Outdoors on a transformer, this part closes a switch's operating head, keeps rain out and holds the handle down. The switch may be turned only while the transformer is de-energised. Heights are from the brim on which it seats: it screws on a 90 x 3 mm thread between 2.2 and 12 mm, over an O-ring of 89 x 2.5 mm lying on the brim, and covers a handle 83 mm long and 4 mm thick whose top edge, rounded by 3 and 5 mm at its ends, is at 60 mm. A bought rubber pad, 12 mm across and 5 mm thick, must be squeezed by 1 mm on the handle's middle; the room is 120 mm across and 77 mm high, it is opened by bare hand, and 5,000 are needed a year.

Thread, seal face and pad socket all come out of one injection mould, with a threaded core that unscrews. PBT with 30 % glass is stiff and takes up little water, so the thread keeps its fit outdoors. The wall is 3 mm.

The roof's inside is 64 mm above the brim. That leaves 4 mm over the handle for the 5 mm pad, which is glued in a small socket. Above the thread the bore is 86.4 mm and narrows slightly with draft, which still clears the ends of the 83 mm handle.

At the mouth a recess 2.2 mm deep squeezes the 2.5 mm O-ring by 12 %. The rim round it lands on the brim, so the squeeze is set by the parts and not by the hand. The rim is 105 mm across, and twelve ribs up the side give grip.

Anyone can open the cap by hand and turn the switch on a live transformer, which draws an arc in the oil. So the roof's flat top bears a warning in raised letters, about 6 mm high and 0.5 mm proud, which the mould forms too: DE-ENERGISE / TRANSFORMER / BEFORE / TURNING. It takes four lines, because the last two words together would be about 75 mm long, and the flat top is only 73 mm wide where a third line would stand.

The part in CadQuery (millimetres):

```python
"""Cap, with its mouth on the brim at z = 0. Sizes that end in _H are heights from the underside of the tank's cover, 13 below the brim."""

from math import radians, tan
import cadquery as cq

DRAFT = 1
SLOPE = tan(radians(DRAFT))
COVER_T, SPACERS, SPACER_T = 5, 3, 1  # the tank's cover, and the rings under the brim's flange that make up for a thin one
GLAND_T = 8
SPACER_H = COVER_T + GLAND_T
FLANGE_H = SPACER_H + SPACERS * SPACER_T
HUB_L = 9
NUT_H = FLANGE_H + HUB_L
BRIM_H = 13
CAP_THREAD = 90
CAP_THREAD_L = NUT_H - BRIM_H + 2
CAP_D, CAP_BORE, CAP_H, CAP_WALL, CAP_RIBS = 105, 86.4, 80, 3, 12
CAP_RECESS_D = 97
CAP_RECESS = 2.2
CAP_PAD_D = 12
WARNING = ("DE-ENERGISE", "TRANSFORMER", "BEFORE", "TURNING")
LETTER_SIZE, LETTER_PROUD, LINE_PITCH = 8.5, 0.5, 9  # a font size, which makes capitals about 6 high


def outline(corners):
    """A face through corners (x, y), or (x, y, radius) where they are rounded."""
    points = [corner[:2] for corner in corners]
    face = cq.Sketch().polygon(points + points[:1])
    for x, y, radius in [corner for corner in corners if len(corner) == 3]:
        face = face.vertices(cq.selectors.NearestToPointSelector((x, y, 0))).fillet(radius).reset()
    return face


top, dome_r, thread_r = CAP_H - BRIM_H, CAP_BORE / 2, CAP_THREAD / 2
foot, lean = CAP_RECESS + CAP_WALL, (top - CAP_THREAD_L) * SLOPE
roof, pad_r = top - CAP_WALL, CAP_PAD_D / 2 + 0.1

# grip ribs
ribs = (
    cq.Workplane("XY", origin=(0, 0, CAP_WALL))
    .polarArray(thread_r + 2, 0, 360, CAP_RIBS)
    .slot2D(7, 3)
    .extrude(top - 12, taper=DRAFT / 2)
)

body = (
    cq.Workplane("XZ")
    .placeSketch(outline([
        (0, 0), (CAP_D / 2, 0), (CAP_D / 2 - 0.2, foot, 1), (thread_r + CAP_WALL + 1, foot, 1),
        (thread_r + CAP_WALL + 0.8, CAP_THREAD_L + 1, 3), (dome_r + CAP_WALL, CAP_THREAD_L + 5, 3),
        (dome_r + CAP_WALL - lean, top, 7), (0, top),
    ]))
    .revolve(360, (0, 0, 0), (0, 1, 0))
)

# warning, raised on the roof's flat top
for i, line in enumerate(WARNING):
    y = ((len(WARNING) - 1) / 2 - i) * LINE_PITCH
    body = body.union(cq.Workplane("XY", origin=(0, y, top)).text(line, LETTER_SIZE, LETTER_PROUD))

# seal recess, thread, the dome that shuts the handle in, and the pad's socket
inside = (
    cq.Workplane("XZ")
    .placeSketch(outline([
        (0, 0), (CAP_RECESS_D / 2, 0), (CAP_RECESS_D / 2 - 0.2, CAP_RECESS), (thread_r, CAP_RECESS),
        (thread_r, CAP_THREAD_L, 1), (dome_r, CAP_THREAD_L + 2), (dome_r - lean, roof, 4),
        (pad_r + 1.8, roof, 0.8), (pad_r + 1.6, roof - 2), (pad_r + 0.1, roof - 2), (pad_r, roof), (0, roof),
    ]))
    .revolve(360, (0, 0, 0), (0, 1, 0))
)

result = body.union(ribs).cut(inside)
```
